- Third shaft of a small greased gearbox in a floor robot: a 3.6:1 step in and a 3:1 step out, on one piece.
- Runs free on an upright steel pin of 2 mm diameter. Datum: the pin's axis and the seat under the gear.
- Input: a nylon pinion with 10 teeth, module 0.5, pressure angle 20°, shifted out by 0.3 modules, 11.55 mm away. Its teeth end 4 mm above the seat.
- Output: an acetal wheel with 36 teeth, module 0.5, shifted in by 0.3 modules, 12.05 mm away. It lies 3.6 to 6.6 mm above the seat.
- A bearing in the lid stops the piece from rising, 7.5 mm above the seat.
- About 790 rpm. Torque 5 mN m at the motor's rating, 14 mN m with the motor stalled.
- One per robot, 60,000 a year.

The ratios and mates fix the tooth counts: 36 in, 12 out. What remains is to make both in one moulding that runs true. I use acetal, which slides well on the steel pin and wears little against nylon. Against the output wheel it runs acetal on acetal, which wears faster, so that mesh depends on the gearbox's grease.

With 12 teeth, a pinion needs a shift of 1 − 12/17 = 0.29 modules to avoid undercut roots, so I shift it out by 0.3. The wheel is shifted in by the same amount, to suit its partner.

Stalled, the pinion's teeth carry 14 / 3 = 4.7 N. Over the 3 mm mesh that is about 10 MPa at the root, which is low for acetal.

The wheel is 3 mm wide and the pinion 4 mm, so the output wheel meshes over its full width wherever the piece floats in its 0.5 mm of end play. The bore is 2.15 mm. A ring 1.2 mm deep is cored out of the wheel's underside, which keeps the section even so that it shrinks round.

The model, in FreeCAD:

```python
"""Spur gear."""

from math import acos, cos, pi, radians, sin, tan
import FreeCAD as App
import Part
from FreeCAD import Vector

LEAD_IN = 0.3
MODULE = 0.5
PRESSURE_ANGLE = 20
SHIFT, PINION_ADDENDUM = 0.3, 0.9  # pinions are shifted out and wheels in, in modules
THINNING = 0.05
SPUR_TEETH = 36
SPUR_PINION_TEETH = 12
GEAR_W = 3
PINION_W = 4
HUB_D = 4.4
GEAR_DISH_D, GEAR_DISH = 13.8, 1.2
RUN_D = 2.15


def polar(r, angle):
    return Vector(r * cos(angle), r * sin(angle), 0)


def bore(d, depth, lead=LEAD_IN):
    """A straight pin hole with a lead-in at its mouth."""
    return Part.makeCylinder(d / 2, depth).fuse(Part.makeCone(d / 2 + lead, d / 2, lead))


def tip_r(teeth, shift, module):
    return module * (teeth / 2 + shift + (PINION_ADDENDUM if shift > 0 else 1))


def base_r(teeth, module):
    return module * teeth / 2 * cos(radians(PRESSURE_ANGLE))


def half_tooth(teeth, shift, module, r):
    """Half the angle that an involute tooth takes up at radius r."""
    at_pitch, here = radians(PRESSURE_ANGLE), acos(min(base_r(teeth, module) / r, 1))
    thickness = module * (pi / 2 + 2 * shift * tan(at_pitch)) - THINNING
    return thickness / (module * teeth) + (tan(at_pitch) - at_pitch) - (tan(here) - here)


def spur_outline(teeth, shift, module=MODULE):
    """Involute teeth. A wheel has a tooth on the x axis, a pinion a gap."""
    root, base, tip = module * (teeth / 2 + shift - 1.25), base_r(teeth, module), tip_r(teeth, shift, module)
    flank = [(r, half_tooth(teeth, shift, module, r)) for r in (base, (base + tip) / 2, tip)]
    foot = flank[0][1]
    pitch = 2 * pi / teeth
    edges = []
    for i in range(teeth):
        middle = pitch * (i + (0.5 if shift > 0 else 0))
        rising = [polar(r, middle - half) for r, half in flank]
        falling = [polar(r, middle + half) for r, half in reversed(flank)]
        foot_end = polar(root, middle + foot)
        edges += [
            Part.LineSegment(polar(root, middle - foot), rising[0]).toShape(),
            Part.Arc(*rising).toShape(),
            Part.LineSegment(rising[2], falling[0]).toShape(),
            Part.Arc(*falling).toShape(),
            Part.LineSegment(falling[2], foot_end).toShape(),
            Part.Arc(foot_end, polar(root, middle + pitch / 2), polar(root, middle + pitch - foot)).toShape(),
        ]
    return Part.Face(Part.Wire(edges))


def dish(depth):
    """The ring that cores a wheel out between hub and rim."""
    rim = Part.makeCone(GEAR_DISH_D / 2, GEAR_DISH_D / 2 - 0.2, depth)
    hub = Part.makeCone(HUB_D / 2, HUB_D / 2 + 0.2, depth)
    return rim.cut(hub)


wheel = spur_outline(SPUR_TEETH, -SHIFT).extrude(Vector(0, 0, GEAR_W))
pinion = spur_outline(SPUR_PINION_TEETH, SHIFT).extrude(Vector(0, 0, GEAR_W + PINION_W))
gear = wheel.fuse(pinion).removeSplitter()
gear = gear.cut(dish(GEAR_DISH)).cut(bore(RUN_D, GEAR_W + PINION_W))

result = gear.removeSplitter()
Part.show(result)
```
